The lift arm of a sewer crawler has a 5 mm electric lead lying in a groove along its underside. Something has to keep the lead in and stones out. Distances are along the arm from its lower pivot.
- Groove: 7 mm wide, widening to pockets of 23 mm at 68 to 135 mm and 160 to 190 mm.
- Arm: 32 mm wide from 62 mm on, tapering to 26 mm towards 45 mm. M2.5 threads at 62, 139.5 and 194.5 mm, each 9.5 mm either side of the middle.
- Folded, the underside lies 7 mm above a deck. A valve cap 9.8 mm across stands on the deck at 107 mm and reaches 1.5 mm into the pocket.
- Exposed to sewage and knocks; removable to change the lead.
- 50 a year.

A flat strip is all this needs. It is 1 mm 316 stainless, which stands up to sewage unpainted and takes knocks better than plastic. Laser cutting gives the outline and every hole in one step, with no bends.

It runs from 57 to 199 mm and so covers both pockets and the groove between them. At 27 mm wide it laps the pockets by 2 mm on each side and stays within the arm's own width. The corners have a 2 mm radius, so that they don't catch hands or rags.

Six 2.9 mm holes match the arm's threads. With button heads 1.4 mm high, strip and screws take 2.4 of the 7 mm above the deck. A 13 mm hole at 107 mm lets the valve's cap into the pocket when the arm is folded, with 1.6 mm to spare all round.

CAD program (build123d, mm):

```python
"""Arm strip."""

from build123d import *

CLEAR = {1.6: 1.8, 2: 2.2, 2.5: 2.9, 3: 3.4, 4: 4.5, 5: 5.5, 6: 6.4}
BODY_VALVE_Y = 5
ARM_FOOT = (112, 56)
ARM_STRIP = (57, 199, 27, 1)
ARM_STRIP_SCREWS = (62, 139.5, 194.5)

start, end, width, thick = ARM_STRIP
with BuildPart() as strip:
    with BuildSketch():
        with Locations(((start + end) / 2, 0)):
            RectangleRounded(end - start, width, 2)
        with Locations(*[(s, side * 9.5) for s in ARM_STRIP_SCREWS for side in (-1, 1)]):
            Circle(CLEAR[2.5] / 2, mode=Mode.SUBTRACT)
        with Locations((ARM_FOOT[0] - BODY_VALVE_Y, 0)):
            Circle(6.5, mode=Mode.SUBTRACT)  # for the fill valve's cap when the lift is folded
    extrude(amount=thick)

result = strip.part
```
